Three greased spur gears run in a pocket in the side of a robot's hand, and this part closes it over a 1 mm nitrile gasket that is to be squeezed to 0.8 mm. Measured from the hand's tilt axis toward the tool, the pocket is a 60 mm wide slot from −30 to 114 mm; the flat face round it is 90 mm wide, rounded behind to about −45 mm, and ends at 120 mm, and its M4 threads, 9 mm deep, lie at −34, 0, 56 and 108 mm, and 15, 37.5, 37.5 and 34 mm to either side. A gear's pin ends level with the face, coolant and chips strike the outside, and 600 are needed a year.

A flat gasket seals only where the plate presses on it, so this cover has to be stiff between its screws, which are up to 68 mm apart. A 6 mm plate of aluminium 5052-H32 gives that without ribs. Being flat, it needs only laser cutting, tumbling and paint.

Its outline follows the hand's face, about 164 × 90 mm, so the gasket is covered to its edge and nothing stands out to catch chips. At the tool end it stops at 119 mm, 1 mm short of the face's edge.

The inside stays plain. The gasket keeps it 0.8 mm away from the end of the gear's pin.

Eight 4.5 mm holes take M4 × 14 screws, which enter the hand by 14 − 6 − 0.8 = 7.2 mm.

CAD program (CadQuery, mm):

```python
"""Gear cover."""

import cadquery as cq


def both_sides(half):
    """An outline that is symmetric about its first axis."""
    return [*half, *[(p[0], -p[1], *p[2:]) for p in reversed(half) if p[1]]]


CLEAR = {3: 3.4, 4: 4.5, 5: 5.5, 6: 6.6, 8: 9, 10: 11, 12: 13.5, 16: 17.5}
CHEEK_HALF = 45
GEAR_LID = 6
J6_SEAT = 122
LID_SCREWS = both_sides([(-34, -15), (0, -37.5), (56, -37.5), (108, -34)])
CHEEK = both_sides([(-46, 0, 30), (-39, -27, 12), (-18, -CHEEK_HALF, 12), (J6_SEAT, -CHEEK_HALF)])

corners = [(min(z, J6_SEAT - 3), x, *(radius or [6])) for z, x, *radius in CHEEK]

cover = cq.Workplane("XY").polyline([(x, y) for x, y, _ in corners]).close().extrude(GEAR_LID)
for x, y, radius in corners:
    cover = cover.edges(cq.selectors.NearestToPointSelector((x, y, GEAR_LID / 2))).fillet(radius)

cover = (
    cover.faces(">Z")
    .workplane(origin=(0, 0, 0))
    .pushPoints(LID_SCREWS)
    .hole(CLEAR[4])
)

result = cover
```
